This shaft carries the rotor of a wheel motor and drives the first gear of its reducer, at 3,225 rpm and 0.5 N m, 1 N m at peak. Measured from the gear case's motor face, positive into the case: 6001 bearings (12 bore, 8 wide) start at -48 and 45; the rotor ring, bore 33, lies from -16 to -2; a seal of 26 bore from 0 to 4. A 90-tooth gear, module 1.25, turns at a fifth of the speed on a centre 67.5 away, with its face from 13.5 to 27.5. A 0.4 N m brake hub, bore 8 with a 2 x 2 key, lies from -63 to -53, and an encoder hub, bore 8, ends at -92. The rotor goes on from the gear end, and that end then enters the case through the fitted seal. We need 100 a year.

Five to one against 90 teeth means 18, so I cut the pinion into the shaft: 25 mm over the tips. That is 1 mm less than the seal's nominal bore, but the free lip is smaller too, since it has to grip the 26 mm land, so bare teeth can touch and cut it. Before the shaft goes in, a greased sleeve of 0.2 mm film must cover the teeth and neck up to the land; it is 25.4 mm outside, and is drawn off inside the open case. Everything on the gear side stays under 33 mm so that the rotor slides on, up to a 37 mm shoulder that locates it.

The shaft is turned from 42CrMo4, whose teeth can be hardened, and the bearing seats and the seal's land are ground. The seats are 12.01 mm for a light press. Between land and pinion I leave a neck of 18 mm diameter, 8 mm long, just under the teeth's 19.4 mm root. A shaper cutter can run out there, while a hob would cut into the land.

The tail is 7.98 mm for brake and encoder, with a 1.2 mm deep key seat. The brake's 0.4 N m twists it at less than 7 MPa, even if only the 6.8 mm core beside the key seat is counted. Centre holes in both ends serve the grinding.

The model, in CadQuery:

```python
"""Motor shaft, along z. The gear case's motor face lies at z = 110 (CASE_X), and +z runs into the case."""

import math
import cadquery as cq

MODULE = 1.25
PINION_TEETH = 18
BACKLASH = 0.1
CASE_X = 110
CASE_T = 45
LID_X = CASE_X + CASE_T
FIRST_GEAR_X, SECOND_GEAR_X = 123.5, 139
INPUT_SEAL = (26, 34, 4)
MOTOR_L = 50
STACK = 10
STACK_X = 96
ROTOR_BORE = 33
BRAKE_X = CASE_X - MOTOR_L
BRAKE_L = 32
TAIL_D = 8

PINION_D = MODULE * (PINION_TEETH + 2)
JOURNAL = 0.01
FIRST_PINION = (FIRST_GEAR_X - 0.5, SECOND_GEAR_X - 0.5)
MOTOR_STEPS = [
    (TAIL_D - 0.02, BRAKE_X - BRAKE_L - 11, BRAKE_X + 2),
    (12 + JOURNAL, BRAKE_X + 2, BRAKE_X + 10),
    (16, BRAKE_X + 10, STACK_X - 5),
    (37, STACK_X - 5, STACK_X - 2),
    (ROTOR_BORE - 0.04, STACK_X - 2, STACK_X + STACK - 1),
    (INPUT_SEAL[0], STACK_X + STACK - 1, CASE_X + INPUT_SEAL[2] + 1),
    (18, CASE_X + INPUT_SEAL[2] + 1, FIRST_PINION[0]),
    (PINION_D, *FIRST_PINION),
    (16, FIRST_PINION[1], LID_X),
    (12 + JOURNAL, LID_X, LID_X + 8),
]
BRAKE_KEY = BRAKE_X - 8
CENTRE_HOLE = (3, 2.6)  # 60 degrees: across, deep
BRAKE_KEY_SEAT = (2, 8, 1.2)  # DIN 6885 key 2 x 2


def stepped(steps, lead=0.5):
    """The profile of a shaft from its steps (diameter, from, to), with a lead-in on every outer corner
    and a centre hole in each end."""
    across, deep = CENTRE_HOLE
    bottom, top = steps[0][1], steps[-1][2]
    points = [(0, bottom + deep), (across / 2, bottom)]
    for k, (d, low, high) in enumerate(steps):
        before = steps[k - 1][0] if k else 0
        after = steps[k + 1][0] if k + 1 < len(steps) else 0
        first, last = min(lead, (d - before) / 2), min(lead, (d - after) / 2)
        points += [(d / 2 - first, low), (d / 2, low + first)] if first > 0 else [(d / 2, low)]
        points += [(d / 2, high - last), (d / 2 - last, high)] if last > 0 else [(d / 2, high)]
    return points + [(across / 2, top), (0, top - deep)]


def teeth(sketch, count):
    """Involute teeth of 20 degrees, the first on x, drawn on the workplane sketch."""
    pitch, pressure = MODULE * count / 2, math.radians(20)
    base, root, tip = pitch * math.cos(pressure), pitch - 1.25 * MODULE, pitch + MODULE

    def flank(r, tooth, side):
        roll = math.acos(min(base / r, 1))
        half = (math.pi * MODULE / 2 - BACKLASH) / (2 * pitch) + math.tan(pressure) - pressure - math.tan(roll) + roll
        angle = 2 * math.pi * tooth / count + side * half
        return r * math.cos(angle), r * math.sin(angle)

    for k in range(count):
        foot = flank(root, k, -1)
        sketch = sketch.lineTo(*foot) if k else sketch.moveTo(*foot)
        sketch = (
            sketch.lineTo(*flank(base, k, -1))
            .threePointArc(flank(pitch, k, -1), flank(tip, k, -1))
            .lineTo(*flank(tip, k, 1))
            .threePointArc(flank(pitch, k, 1), flank(base, k, 1))
            .lineTo(*flank(root, k, 1))
        )
    return sketch.close()


def pinion_gaps(low, high):
    blank = cq.Workplane("XY", origin=(0, 0, low)).circle(PINION_D)
    return teeth(blank, PINION_TEETH).extrude(high - low)


def key_seat(d, middle, width, length, deep):
    floor = d / 2 - deep
    return cq.Workplane("YZ", origin=(floor, 0, middle)).slot2D(length, width, 90).extrude(d - floor)


shaft = (
    cq.Workplane("XZ")
    .polyline(stepped(MOTOR_STEPS))
    .close()
    .revolve(360, (0, 0, 0), (0, 1, 0))
    .cut(pinion_gaps(*FIRST_PINION))
    .cut(key_seat(TAIL_D, BRAKE_KEY, *BRAKE_KEY_SEAT))
)

result = shaft
```
